This housing joins a robot's elbow to its forearm and holds the gears that drive the wrist.

Datum: elbow axis along y; x forward, z up; mm.

- Elbow reducer at y = 58: Ø250 pilot, 24 M10 on a 274 circle.
- Elbow motor at y = 130, on the far side: Ø114.3 pilot, four M12 on a 200 circle.
- Forearm at x = 305, on an axis along x at z = 300: Ø150 pilot, 24 M10 on a 220 circle.
- Motor carrier at x = 176, facing back. Ahead of it run wheels of Ø128 on the forearm's axis. Three pinions, the largest Ø94, stand 92 from that axis at 19°, 133° and 227° from +y toward +z.
- A shaft bearing, Ø80 × 16, sits at x = 256 to 272.
- A stop block, screwed on later, needs a seat at z = 160, for x = −156 to −80 and y = 62 to 118.
- Peak elbow torque is 11.2 kN m.
- Grease inside, IP54.
- 500 a year.

Two axes cross here 300 mm apart, with a greased gear room round the upper one. I cast the housing in ductile iron, in a stack of sand cores, since it moves and takes shocks. A welded box would need many curved pieces.

A ring of 330 mm outside diameter surrounds the elbow reducer. The gear case stands on it and narrows to a round front for the forearm. Its walls are mostly 22 mm at the open rear edge, where they take the M8 screws of the motor carrier, and about 15 mm beside the largest pinion.

Both bolt circles suit the torque. At the reducer, 11.2 kN m asks 3.4 kN of friction from each screw. If the same moment bent the forearm's joint, the most loaded screw would see about 8.5 kN.

The shaft bearing's seat is bored from the same side as the carrier's face is milled, so the gears line up. A foot behind the elbow takes a separate stop block; cast on, that block would stand in the cutter's way.

The part in CadQuery (millimetres):

```python
"""Elbow casing."""

import math

import cadquery as cq

ELBOW_RISE = 300
TUBE_AXIS = (0, ELBOW_RISE)
STOCK = 3  # on cast faces that are machined
DRAFT = 1.5
SEATED = 0.005  # on the radius of a bearing's seat, k5 or N7
LEAD = 0.8  # lead-in chamfer
PITCH = {3: 0.5, 4: 0.7, 5: 0.8, 6: 1, 8: 1.25, 10: 1.5, 12: 1.75, 16: 2, 20: 2.5}
HEAD = {3: 5.5, 4: 7, 5: 8.5, 6: 10, 8: 13, 10: 16, 12: 18, 16: 24, 20: 30}  # ISO 4762
WASHERS = {10: (10.5, 20, 2), 20: (21, 37, 3)}  # ISO 7089, 300 HV
DIAMOND_LENGTH = 22
SKETCH_PLANES = {"X": "YZ", "Y": "XZ", "Z": "XY"}
SPIN_PLANES = {"X": "YX", "Y": "XY", "Z": "XZ"}  # their y lies along the axis


def point(axis, level, at=(0, 0)):
    """The point at level along an axis; at is (y, z), (x, z) or (x, y)."""
    a, b = at
    return {"X": (level, a, b), "Y": (a, level, b), "Z": (a, b, level)}[axis]


def aimed(at, y, angle):
    """The place at (x, z) and y whose z points at that angle from +x toward +z."""
    return cq.Location(cq.Vector(*point("Y", y, at)), cq.Vector(0, 1, 0), 90 - angle)


def sign(way):
    return 1 if way[0] == "+" else -1


def polar(r, angle, at=(0, 0)):
    return at[0] + r * math.cos(math.radians(angle)), at[1] + r * math.sin(math.radians(angle))


def ring(r, count, first=0, at=(0, 0)):
    return [polar(r, first + k * 360 / count, at) for k in range(count)]


def grid(firsts, seconds):
    return [(a, b) for a in firsts for b in seconds]


def oblong(a0, a1, b0, b1, r=0):
    return [(a0, b0, r), (a1, b0, r), (a1, b1, r), (a0, b1, r)]


def outline(corners):
    """A polygon; a corner's third number is its radius."""
    face = cq.Face.makeFromWires(cq.Wire.makePolygon([cq.Vector(c[0], c[1], 0) for c in corners], close=True))
    for a, b, r in [c for c in corners if len(c) > 2 and c[2]]:
        corner = min(face.Vertices(), key=lambda v: math.dist(v.toTuple()[:2], (a, b)))
        face = face.fillet2D(r, [corner])
    return face.outerWire()


def disc(d, at=(0, 0)):
    return cq.Wire.makeCircle(d / 2, cq.Vector(at[0], at[1], 0), cq.Vector(0, 0, 1))


def drawn(wire, plane, origin):
    """A workplane with that wire ready to extrude or revolve."""
    work = cq.Workplane(plane, origin=origin)
    return work.newObject([wire.moved(cq.Location(work.plane))]).toPending()


def pad(sketch, axis, start, end, draft=0, edge=0):
    """Extrudes a sketch from one level to another, with draft and a radius round its far edge."""
    wire = outline(sketch) if isinstance(sketch, list) else sketch
    length = start - end if axis == "Y" else end - start  # the normal of XZ is -y
    boss = drawn(wire, SKETCH_PLANES[axis], point(axis, start)).extrude(length, taper=draft)
    if edge:
        boss = boss.faces((">" if end > start else "<") + axis).edges().fillet(edge)
    return boss


def spin(profile, axis, at=(0, 0)):
    """Revolves a half section (radius, level) about an axis. Third numbers are radii."""
    return drawn(outline(profile), SPIN_PLANES[axis], point(axis, 0, at)).revolve(360, (0, 0, 0), (0, 1, 0))


def holes(way, level, points, d, depth, kind="drilled", through=False):
    """Holes sunk from the face at level, which looks along way: drilled, flat (counterbores), reamed or tapped."""
    core_depth = depth + (0 if through else {"tapped": 2 * PITCH.get(d, 0), "reamed": 0.5}.get(kind, 0))
    inward = cq.Vector(*point(way[1], -sign(way)))
    solids = []
    for p in points:
        mouth = cq.Vector(*point(way[1], level, p))
        hole = cq.Solid.makeCylinder(d / 2, depth, mouth, inward)
        if core_depth > depth:
            core = d - (PITCH[d] if kind == "tapped" else 0.2)
            hole = hole.fuse(cq.Solid.makeCylinder(round(core + 0.01, 1) / 2, core_depth, mouth, inward))
        solids.append(hole)
    return solids


def slanted(frame, solids):
    """Holes whose own frame is turned in the piece; they are drilled in a jig."""
    return [solid.moved(frame) for solid in solids]


def seat(way, level, d, depth, at=(0, 0), lead=0):
    """A machined bore or round face, open toward way, whose floor is at level."""
    r, top = d / 2, level + sign(way) * depth
    mouth = [(r, top - sign(way) * lead), (r + lead, top)] if lead else [(r, top)]
    return [spin([(0, level), (r, level), *mouth, (0, top)], way[1], at).val()]


def flat(way, level, corners, depth=STOCK + 1, radius=10):
    """A machined face at level, within these corners."""
    return [pad([(*c[:2], radius) for c in corners], way[1], level, level + sign(way) * depth).val()]


def tapped(way, level, points, d, length, grip=0, washer=0):
    """Threads for socket screws whose heads look along way; they clamp grip onto the face at level, through a washer of that thickness."""
    depth = math.ceil(length - grip - washer + 1.6 * PITCH[d])
    return holes(way, level, points, d, depth, "tapped")


def ports(way, level, points, length):
    """Bores and threads of grease plugs that lie flush in the face at level."""
    return [*holes(way, level, points, 6.8, length, through=True), *tapped(way, level, points, 8, 10)]


def tip_radius(module, count):
    return module * (count + 2) / 2


MAIN_MOTOR = dict(flange=18, pilot=114.3, circle=200, screw=12, screw_length=35)
WRIST_MOTOR = dict(flange=12, circle=145, screw=8)
SHAFT_SHOULDER = 30  # from a motor's flange to its pinion
BUFFER_D = 50
BUFFER_STUD = 20
STOP_Y = 14
BLOCK_Y = (4, 62, 118)
BLOCK_SEAT = 160
BLOCK_T = 34
BLOCK_BOLTS = tapped("+Z", BLOCK_SEAT, grid((-129, -99), (76, 104)), 12, 55, BLOCK_T)
U_BUFFER = aimed((228, 163), STOP_Y, 270)
U_PILOT = 250
U_ZERO_R, U_ZERO_WAY = 195, 243
RING_R, CASING_IN, U_MOTOR_Y, U_MOTOR_TURN, LOBE_Y = 165, 58, 130, 127, 222
MOUNT_BACK, MOUNT_FACE, CASING_FRONT = 150, 176, 305
W_MODULE, W_PINION, W_WHEEL, W_WIDTH = 2, 30, 62, 14
T_PINION = 45
WRIST_MOTOR_WAY = dict(R=19, B=133, T=227)  # round the forearm's axis
WRIST_MOTOR_AT = {k: polar(W_MODULE * (W_PINION + W_WHEEL) / 2, a, TUBE_AXIS) for k, a in WRIST_MOTOR_WAY.items()}
WHEEL_X = MOUNT_BACK + SHAFT_SHOULDER
REAR_BEARING = (256, 272)  # from and to
MOUNT_EDGE = [(-131, 165, 16), (6, 165, 30), (156, 260, 24), (156, 399, 20), (6, 436, 60), (-131, 436, 16)]
CASING_SIDE = [(-40, -40, 40), (40, -182, 60), (302, 40, 170), (302, 275, 36), (182, 275, 36), (182, 166, 30), (-40, 155, 40)]
SOCKET_PLATE = [(128, 150, 14), (160, 95, 40), (160, 38, 20), (268, 38, 60), (268, 236, 55), (170, 236, 45)]
U_CASE_BOLTS = tapped("-Y", CASING_IN, ring(137, 24, 7.5), 10, 50, 32)
U_MOTOR_BOLTS = tapped("+Y", U_MOTOR_Y, ring(MAIN_MOTOR["circle"] / 2, 4, 45 + U_MOTOR_TURN),
                       MAIN_MOTOR["screw"], MAIN_MOTOR["screw_length"], MAIN_MOTOR["flange"])
MOUNT_BOLTS = tapped("-X", MOUNT_FACE, [(-120, 300), (8, 423), (75, 408), (118, 250), (62, 214), (8, 179)], 8, 30, 17)  # all outside the motors' O-rings
MOUNT_DOWELS = [(42, 416), (90, 232)]
# the outer screws of each motor pass through the mount and hold its corners down too
MOUNT_CORNERS = [p for centre in WRIST_MOTOR_AT.values() for p in ring(WRIST_MOTOR["circle"] / 2, 4, 45, centre)
                 if math.dist(p, TUBE_AXIS) > 130]
CORNER_BOLTS = tapped("-X", MOUNT_FACE, MOUNT_CORNERS, WRIST_MOTOR["screw"], 55, WRIST_MOTOR["flange"] + MOUNT_FACE - MOUNT_BACK)
SOCKET_PLATE_BOLTS = tapped("+Y", LOBE_Y, [(202, 226), (258, 140), (200, 48), (150, 165)], 5, 10, 2)
BRACKET_X = -156
BRACKET_BOLTS = tapped("-X", BRACKET_X, grid((76, 104), (142,)), 8, 16, 5)
FOREARM_BOLTS = tapped("+X", CASING_FRONT, ring(110, 24, 7.5, TUBE_AXIS), 10, 35, 16, WASHERS[10][2])
FOREARM_PILOT = 150
U_CASE_DOWEL, FOREARM_DOWEL = polar(136, 0), polar(90, 45, TUBE_AXIS)
CASING_PLUG_Y, CASING_PLUGS = -134, grid((212,), (215, 365))
U_INLET = ports("+Y", U_MOTOR_Y, [polar(104, U_MOTOR_TURN + 180)], U_MOTOR_Y - 98)
U_DRAIN = ports("+Z", RING_R - 0.5, [(0, 0)], 48)
U_DRAIN_PLACE = aimed((0, 0), 94, 203)
SIDE_RIBS, TOP_RIBS, RIB_TOP = (212, 256), (240, 280), 455
CASING_TOOLING = [*holes("-Y", CASING_IN + STOCK, [polar(157, a) for a in (165, 190, 215)], 8, 66, through=True),
                  *holes("+X", 294, grid((-50, 50), (446,)), 8, 68, through=True)]  # for the fixture
CASING_CUTS = [
    *seat("-Y", CASING_IN, 298, STOCK + 1), *seat("-Y", CASING_IN + 14, U_PILOT, 14, lead=LEAD), *U_CASE_BOLTS,
    *holes("-Y", CASING_IN, [U_CASE_DOWEL], 10, DIAMOND_LENGTH / 2, "reamed"),
    *holes("-Y", CASING_IN + 5, [polar(U_ZERO_R, U_ZERO_WAY)], 8, 20, "reamed", True),
    *holes("-Y", CASING_PLUG_Y - 3, CASING_PLUGS, HEAD[8] + 1, 3, "flat"), *ports("-Y", CASING_PLUG_Y, CASING_PLUGS, 34),
    *seat("+Y", U_MOTOR_Y, 246, STOCK + 1), *U_INLET, *holes("+Y", U_MOTOR_Y, [polar(104, U_MOTOR_TURN)], 6, 10, "tapped"),
    *seat("+Y", 98, MAIN_MOTOR["pilot"], U_MOTOR_Y - 98, lead=LEAD), *U_MOTOR_BOLTS,
    *flat("+Y", LOBE_Y, oblong(118, 278, -46, 246)), *SOCKET_PLATE_BOLTS, *holes("+Y", LOBE_Y, grid((182,), (-22, 22)), 6, 10, "tapped"),
    *holes("+Y", 186, grid(SIDE_RIBS, (348, 372)), 8, 12, "tapped"), *holes("+Y", LOBE_Y, grid(SIDE_RIBS, (270, 294, 318)), 8, 12, "tapped"),
    *flat("-X", MOUNT_FACE, [(-134, 162), (7, 162), (159, 258), (159, 402), (7, 439), (-134, 439)]),
    *MOUNT_BOLTS, *CORNER_BOLTS, *holes("-X", MOUNT_FACE, MOUNT_DOWELS, 8, 11, "reamed"),
    *seat("-X", REAR_BEARING[1], 80 - 2 * SEATED, 26, TUBE_AXIS, lead=LEAD),
    *flat("-X", BRACKET_X, oblong(56, 124, 118, 166)), *BRACKET_BOLTS,
    *flat("-Y", BLOCK_Y[2] + 1, oblong(BRACKET_X - 16, -68, BLOCK_SEAT, BLOCK_SEAT + 22), BLOCK_Y[2] - BLOCK_Y[1] + 2),  # its side is the stop block's seat
    *seat("+X", CASING_FRONT, 276, STOCK + 1, TUBE_AXIS), *seat("+X", CASING_FRONT - 5, FOREARM_PILOT, 5, TUBE_AXIS, lead=LEAD),
    *FOREARM_BOLTS, *holes("+X", CASING_FRONT, [FOREARM_DOWEL], 10, DIAMOND_LENGTH / 2, "reamed")]
CASING_JIG = [*slanted(U_BUFFER, holes("+Z", 0, [(0, 0)], 10, BUFFER_STUD + 3, "tapped")), *BLOCK_BOLTS,
              *slanted(U_DRAIN_PLACE, U_DRAIN),
              *holes("+Z", RIB_TOP, grid(TOP_RIBS, (-25, 25)), 8, 12, "tapped")]

gear_case = (
    pad(MOUNT_EDGE, "X", MOUNT_FACE - STOCK, MOUNT_FACE + 12)
    .union(pad([(y, z, 46) for y, z, _ in MOUNT_EDGE], "X", MOUNT_FACE + 6, 264, 7, 22))
    .union(spin([(0, 225), (131, 225), (131, CASING_FRONT + STOCK), (0, CASING_FRONT + STOCK)], "X", TUBE_AXIS))
)

skin = (
    pad(CASING_SIDE, "Y", CASING_IN + STOCK, LOBE_Y - STOCK, edge=24)
    .faces("<Y").edges().fillet(20)
    .union(pad(disc(2 * RING_R), "Y", CASING_IN + STOCK, LOBE_Y - STOCK, DRAFT))
    .union(pad([(60, 140), (200, 140), (200, 250), (172, 240, 20), (125, 178, 60)], "Y", 150, LOBE_Y - STOCK))  # shoulder behind the socket plate
    .union(pad(SOCKET_PLATE, "Y", LOBE_Y - 10, LOBE_Y + STOCK))
    .cut(pad([(-200, 112), (-30, 132, 200), (122, LOBE_Y - 2), (122, 260), (-200, 260)], "Z", -200, 260))  # the rim falls to the rear
    .cut(spin([(0, 112), (147, 112, 5), (151, 240), (0, 240)], "Y"))
    .union(pad(disc(236), "Y", 112, U_MOTOR_Y + STOCK, 3))  # the motor's seat
    .cut(pad([(178, -20, 12), (268, 62, 30), (268, 140, 12), (140, 140, 12), (180, 60, 100)], "Y", CASING_IN, CASING_IN + 11, 25))
    .union(gear_case)
    .union(pad(oblong(184, 300, 230, 330, 36), "Y", 100, 176, edge=24))
)
for at in MOUNT_CORNERS:
    skin = skin.union(pad(disc(22, at), "X", MOUNT_FACE + 6, MOUNT_FACE + 28, DRAFT, 4))
buffer_boss = cq.Solid.makeCone(BUFFER_D / 2 + 3, BUFFER_D / 2 + 2, 26, cq.Vector(0, 0, -26), cq.Vector(0, 0, 1))
skin = skin.union(cq.Workplane(obj=buffer_boss.moved(U_BUFFER)))
skin = skin.union(pad(disc(294), "Y", CASING_IN + 10, CASING_IN - STOCK))
for x in TOP_RIBS:  # ribs for the user's equipment
    skin = skin.union(pad(oblong(x - 11, x + 11, -70, 76, 6), "Z", 395, RIB_TOP, 2, 3))
for x in SIDE_RIBS:
    skin = skin.union(pad(oblong(x - 12, x + 12, 305, 386, 10), "Y", 100, 186, DRAFT))
    skin = skin.union(pad(oblong(x - 13, x + 13, 250, 333, 10), "Y", 140, LOBE_Y, DRAFT))
skin = skin.union(pad(oblong(167, 197, -38, 44, 8), "Y", 185, LOBE_Y + STOCK, DRAFT))  # pad for a hose clamp
for at, d in zip(CASING_PLUGS, (36, 22)):
    skin = skin.union(pad(disc(d, at), "Y", -110, CASING_PLUG_Y - 2, 3))
skin = (
    skin
    .union(pad(oblong(BRACKET_X - STOCK, -80, *BLOCK_Y[1:], 6), "Z", 124, BLOCK_SEAT + STOCK))  # seat of the cable bracket and the stop block
    .union(pad(oblong(-150, -100, 62, 110, 6), "Z", 60, 130))
    .union(pad([(-125, -100), (-112, -188, 6), (-62, -188, 6), (-50, -150)], "Y", CASING_IN + 5, CASING_IN + 25))  # lug for the gauge pin
)

room = (
    pad([(150, -62, 6), (283, 50, 150), (283, 250, 14), (200, 250, 14), (200, 150, 6), (90, 150)], "Y", 84, LOBE_Y - 20)
    .cut(pad(disc(326), "Y", 60, 240))
    .cut(pad([(80, 182), (130, 212), (80, 212)], "Z", 100, 160))  # keeps the wall under the falling rim
    .cut(gear_case)
    .union(pad([(172, 70, 16), (248, 60, 30), (248, 212, 30), (186, 212, 16), (166, 150, 30)], "Y", 165, LOBE_Y + STOCK))
    .union(pad(oblong(158, 204, 66, 124, 16), "X", 60, 200))  # cable way from the motor's pocket
    .union(spin([(0, CASING_IN - STOCK), (122, CASING_IN - STOCK), (121, 98, 4), (54, 98), (54, U_MOTOR_Y + STOCK), (0, U_MOTOR_Y + STOCK)], "Y"))
    .union(pad([(-109, 187, 36), (0, 187, 36), (134, 272, 56), (134, 382, 36), (3, 414, 36), (-109, 414, 36)], "X", MOUNT_FACE - STOCK, 246, 5, 6))
    .union(pad(disc(2 * tip_radius(W_MODULE, T_PINION) + 4 * STOCK, WRIST_MOTOR_AT["T"]), "X", MOUNT_FACE - STOCK, WHEEL_X + W_WIDTH + 2 * STOCK))
    .union(spin([(0, 240), (36, 240), (36, 284), (68, 284, 6), (68, CASING_FRONT + STOCK), (0, CASING_FRONT + STOCK)], "X", TUBE_AXIS))
)

piece = skin.cut(room).val().cut(*CASING_CUTS, *CASING_TOOLING, *CASING_JIG).clean()

result = cq.Workplane(obj=piece)
```
